Rear half of a toy robot's right arm, which a child turns at the shoulder. From the shoulder axis, x is outward from the robot's middle and z up.

- The torso's bearing has a 13.5 mm bore from x 27.2 to 32. A friction ring of 11 by 1.5 mm sits at x 29.6. The torso closes round the arm from front and back.
- The elbow is rigid, at (55.3, −32). The upper arm leans out 24 degrees, and the forearm bends 28 degrees forward.
- The front half meets this one on the arm's middle plane, which follows the bend. Its two screw bosses, 4.6 mm across at the tip, stand at (44, 0) and (53.5, −27.9) and end 1.5 mm behind the shoulder axis. They take 2.3 mm tapping screws.
- The claw has a hollow tang, 12 mm wide and 9 mm inside, open to the rear. It lies along the forearm from 5.5 mm below the elbow. The claw's round boss, 17 mm across and centred 22 mm below the elbow, lies in the wrist. It must neither pull out nor swing.
- Test load: 67 N sideways at the claw's tip, 79 mm from the shoulder axis.
- No fastener may show from the front.
- 100,000 a year.

The arm's shell is moulded ABS with 1.5 mm walls, tough and easy to spray. This half includes half of the shoulder peg: 13.3 mm in the bearing, 11 mm in the ring's groove, and a 17 mm flange behind the bearing that keeps the arm in.

The groove is the weak section. With its 5.5 mm hollow, the closed peg sees 67 × 79 / 122 = 43 MPa, about the yield of ABS, so the pull must be tested. Two ribs, 5.5 mm above and below the axis, lead the moment into the shoulder block.

The claw needs no screw. A 4 mm peg stands in its hollow tang, 9.4 mm below the elbow, and catches the tang's end wall when the claw is pulled. A cross rib 8.9 mm wide fills the 9 mm hollow and, with the claw's boss between the wrist's side walls, stops it swinging. The rib's corners are cut back by 1.5 mm, so it finds its way in as the halves close.

Two screw wells open to the rear, out of sight.

The part in CadQuery (millimetres):

```python
"""Right arm rear. It is drawn as a left arm and mirrored, so that outward is -x in the result; y runs to the back."""

import math
import cadquery as cq

WALL = 1.5
RIB = 1.1
DRAFT = 1
BORE_DRAFT = 0.7
RUN, SEATED = 0.2, 0.05  # play of a moulded running fit, and of a seat
CLEAR_D = 2.5
BOSS_D = 4.6
WELL_BORE, WELL_D, SKIRT = 4.9, 7.2, 1
RING_GROOVE = 2
RING_GAP = 1.25


def polar(centre, distance, degrees):
    return centre[0] + distance * math.cos(math.radians(degrees)), centre[1] + distance * math.sin(math.radians(degrees))


SHOULDER_RING, SHOULDER_CORE_D = 11, 5.5  # O-ring 11 x 1.5 on a hollow peg
SHOULDER_BORE = SHOULDER_RING + 2 * RING_GAP
SHOULDER_IN = 27.2
SHOULDER_OUT = 32
SHOULDER_FLANGE_D = 17
SHOULDER_FLANGE = 2.2
SHOULDER_RING_X = (SHOULDER_IN + SHOULDER_OUT) / 2
BLOCK_X = SHOULDER_OUT + 0.3
BLOCK = [(0, [(BLOCK_X, 9.5, 2), (42, 14.8, 6), (53.5, 9.5, 5), (58, -2, 12), (55, -14, 10), (47, -20, 12), (BLOCK_X, -22.5, 2)]),
         (9.5, [(32.6, 9, 2), (42, 14, 6), (53, 8.9, 5), (57.3, -2, 12), (54.4, -13.7, 10), (46.7, -19.6, 12), (32.6, -22, 2)]),
         (13, [(33.4, 6.2, 2), (42, 9.8, 4), (51.6, 5.3, 5), (55.3, -2.5, 12), (53, -13, 10), (46.2, -18.7, 12), (33.4, -21.2, 2)])]
ELBOW, ARM_SPREAD, ELBOW_BEND, UPPER_ARM, FOREARM = (55.3, -32), 24, 28, 26, 25
LIMB = [(7.8, -7, 0), (10.2, -4.5, 0), (10.5, 0, 0), (10.25, 7, 2)]  # half the arm's section
ELBOW_D, ELBOW_WIDTH, ELBOW_RISE = 13.4, 28.4, 1.5
ARM_RIB_Z = 5.5  # two ribs lead the peg's moment into the block
ARM_SCREWS = [(44, 0), polar(ELBOW, 4.5, 90 + ARM_SPREAD)]
ARM_JOINT_Y = 1.5
CLAW_BACK = -5.3
TANG_W = 12
TANG_PEG_D = 4
TANG_PEG_AT = 9.4
TANG_RIB_H, TANG_RIB_LEAD = 4, 1.5


def lean(depth, slope=BORE_DRAFT):
    """How far a drafted wall leans over its depth."""
    return abs(depth) * math.tan(math.radians(slope))


def both(half):
    """A whole outline from its half."""
    return [*half, *((-u, *rest) for u, *rest in reversed(half))]


def outline(plane, corners, inset=0):
    """A closed wire through corners (u, v) or (u, v, radius), moved inward by inset."""
    points = [cq.Vector(*corner[:2]) for corner in corners]
    if sum(p.cross(q).z for p, q in zip(points, points[1:] + points[:1])) < 0:
        return outline(plane, corners[::-1], inset)
    moved, radii = [], []
    for before, here, after, corner in zip(points[-1:] + points, points, points[1:] + points[:1], corners):
        a, b = (cq.Vector(0, 0, 1).cross(side.normalized()) for side in (here - before, after - here))
        moved.append(here + (a + b) * (inset / (1 + a.dot(b))))
        radius = corner[2] if len(corner) > 2 else 0
        radii.append(radius and max(radius - math.copysign(inset, a.cross(b).z), 0.5))

    # where each corner's arc starts and ends
    arcs = []
    for before, here, after, radius in zip(moved[-1:] + moved, moved, moved[1:] + moved[:1], radii):
        a, b = (before - here).normalized(), (after - here).normalized()
        run = radius * math.tan((math.pi - a.getAngle(b)) / 2)
        arcs.append((here + a * run, here + b * run))

    path = cq.Workplane(plane).moveTo(arcs[-1][1].x, arcs[-1][1].y)
    for (start, end), radius in zip(arcs, radii):
        path = path.lineTo(start.x, start.y)
        if radius:
            path = path.tangentArcPoint((end.x, end.y), relative=False)
    return path.close()


def placed(body, location):
    return cq.Workplane(obj=body.val().moved(location))


def taper(sections, inset=0):
    """A ruled body through sections (place along y, corners). With inset: the room inside it, open at the first section."""
    way = math.copysign(1, sections[-1][0] - sections[0][0])
    step = way * inset / (len(sections) - 1)
    wires = [outline("XZ", corners, inset).val().moved(cq.Location((0, at - k * step, 0)))
             for k, (at, corners) in enumerate(sections)]
    return cq.Workplane(obj=cq.Solid.makeLoft(wires, True))


def turned(plane, corners):
    """A body of revolution from corners (radius, place along the axis). The axis is the plane's second direction."""
    return outline(plane, corners).revolve(360, (0, 0, 0), (0, 1, 0))


def well(centre, joint, mouth):
    """The tube that meets a boss at joint; its skirt centres the boss."""
    tip = joint - SKIRT
    profile = [(0, tip), (WELL_D / 2, tip), (WELL_D / 2 + lean(mouth - tip), mouth), (0, mouth)]
    return turned("XY", profile).translate((centre[0], 0, centre[1]))


def well_bore(centre, joint, mouth):
    """Skirt, screw hole and the room for the screw's head."""
    skirt, wide = BOSS_D / 2 + 0.06, WELL_BORE / 2 + lean(mouth - joint)
    tip, seat = joint - SKIRT, joint + WALL
    profile = [(0, tip), (skirt + 0.2, tip), (skirt, tip + 0.3), (skirt, joint), (CLEAR_D / 2, joint),
               (CLEAR_D / 2, seat), (WELL_BORE / 2, seat), (wide, mouth), (0, mouth)]
    return turned("XY", profile).translate((centre[0], 0, centre[1]))


UPPER = cq.Location((ELBOW[0], 0, ELBOW[1]), (0, 1, 0), -ARM_SPREAD)  # -z runs down the upper arm
FORE = UPPER * cq.Location((0, 0, 0), (1, 0, 0), -ELBOW_BEND)  # -z runs down the forearm
CLAW = FORE * cq.Location((0, 0, 0), (1, 0, 0), 90)  # z stands out of the forearm's front


def limb(section, inset, up, down):
    """A section run down the upper arm and round the elbow."""
    mitre = [(x, y / math.cos(math.radians(ELBOW_BEND / 2)), radius) for x, y, radius in section]
    wires = [outline("XY", section, inset).val().moved(UPPER * cq.Location((0, 0, up))),
             outline("XY", mitre, inset).val().moved(UPPER * cq.Location((0, 0, 0), (1, 0, 0), -ELBOW_BEND / 2)),
             outline("XY", section, inset).val().moved(FORE * cq.Location((0, 0, -down)))]
    return cq.Workplane(obj=cq.Solid.makeLoft(wires, True))


def before_arm_seam():
    """All that lies in front of the arm's seam, which follows the forearm."""
    wrist = polar((0, 0), 100, -90 - ELBOW_BEND)
    front = outline("YZ", [(0, 100), (0, 0), wrist, (-100, wrist[1]), (-100, 100)]).extrude(100, both=True)
    return placed(front, UPPER)


def arm_body(inset=0):
    """Shoulder block, arm and elbow discs; the wrist is open."""
    end, radius = ELBOW_WIDTH / 2 - inset, ELBOW_D / 2 - inset
    profile = [(0, -end), (radius, 0.8 - end, 2.5 - inset), (radius, end - 0.8, 2.5 - inset), (0, end)]
    discs = turned("YX", profile).rotate((0, 0, 0), (1, 0, 0), 90).translate((0, 0, ELBOW_RISE))
    # the room in the discs is lowest at the seam, so that both halves leave their cores
    if inset == WALL:
        floor = polar((0, 0), 3.4, -90 - ELBOW_BEND)
        room = [floor, (10, floor[1] + 0.5), (10, 10), (-10, 10), (-10, floor[1] + 0.5)]
        discs = discs.intersect(outline("YZ", room).extrude(100, both=True))
    return (
        taper(BLOCK, inset)
        .union(taper([(-y, corners) for y, corners in BLOCK], inset))
        .union(limb(both(LIMB), inset, UPPER_ARM, FOREARM + inset))
        .union(placed(discs, UPPER))
    )


def shoulder_core():
    """The hollow of the shoulder peg."""
    radius = SHOULDER_CORE_D / 2
    return turned("YX", [(0, SHOULDER_IN), (1, SHOULDER_IN), (radius, SHOULDER_IN + 0.3), (radius, BLOCK_X + 3), (0, BLOCK_X + 3)])


def arm_shell(mid_wall):
    """Both halves in one, with the shoulder peg: groove for the friction ring, flange, and its two ribs."""
    shank, inner, outer = (SHOULDER_BORE - RUN) / 2, SHOULDER_RING_X - RING_GROOVE / 2, SHOULDER_RING_X + RING_GROOVE / 2
    face, flange, end = SHOULDER_IN - 0.1, SHOULDER_FLANGE_D / 2, SHOULDER_IN - SHOULDER_FLANGE
    shell = arm_body().cut(arm_body(WALL))
    depth = BLOCK[-1][0]
    for z in (ARM_RIB_Z, -ARM_RIB_Z):
        rib = (
            cq.Workplane("XZ", origin=(0, depth, 0))
            .center((BLOCK_X + 60) / 2, z)
            .rect(60 - BLOCK_X, 1.2)
            .extrude(depth, taper=0.5)
        )
        shell = shell.union(rib.intersect(mid_wall)).union(rib.mirror("XZ").intersect(mid_wall))
    groove = [(shank, outer), (SHOULDER_RING / 2, outer, 0.6), (SHOULDER_RING / 2, inner, 0.6), (shank, inner)]
    head = [(shank, face), (flange, face - 0.1), (flange, end), (1.4, end - 0.3), (0, end - 0.3)]
    shoulder_peg = turned("YX", [(0, BLOCK_X + 0.8), (shank, BLOCK_X + 0.8), *groove, *head])
    return shell.union(shoulder_peg).cut(shoulder_core())


def tang_rib():
    """It spans the claw's hollow tang from wall to wall. Together with the claw's boss in the wrist, it stops the claw swinging. Its corners are cut back as a lead-in."""
    reach = TANG_W / 2 - WALL - SEATED
    return (
        cq.Workplane("XZ", origin=(0, 1, 0))
        .rect(2 * reach, RIB)
        .extrude(1 + TANG_RIB_H, taper=DRAFT)
        .faces("<Y")
        .edges("|Z")
        .chamfer(TANG_RIB_LEAD)
    )


def make_left_arm_rear():
    """A peg stands in the claw's hollow tang and keeps it in."""
    mid_wall = arm_body(WALL / 2)
    x, y, z = (CLAW * cq.Location((0, -TANG_PEG_AT, CLAW_BACK))).toTuple()[0]
    radius, start, end = TANG_PEG_D / 2, y + 3, y - 5
    tang_peg = turned("XY", [(0, start), (radius, start), (radius - lean(end - start, DRAFT), end, 0.5), (0, end)]).translate((x, 0, z))
    rib = placed(tang_rib(), cq.Location((x, y, z), (0, 1, 0), -ARM_SPREAD))
    arm = (
        arm_shell(mid_wall)
        .cut(before_arm_seam())
        .union(tang_peg.intersect(mid_wall))
        .union(rib.intersect(mid_wall))
    )
    for at, wall in zip(ARM_SCREWS, (BLOCK[-1][0], LIMB[-1][1])):
        arm = arm.union(well(at, ARM_JOINT_Y, wall - 1)).cut(well_bore(at, ARM_JOINT_Y, wall + 1))
    return arm


result = make_left_arm_rear().mirror("YZ")
```
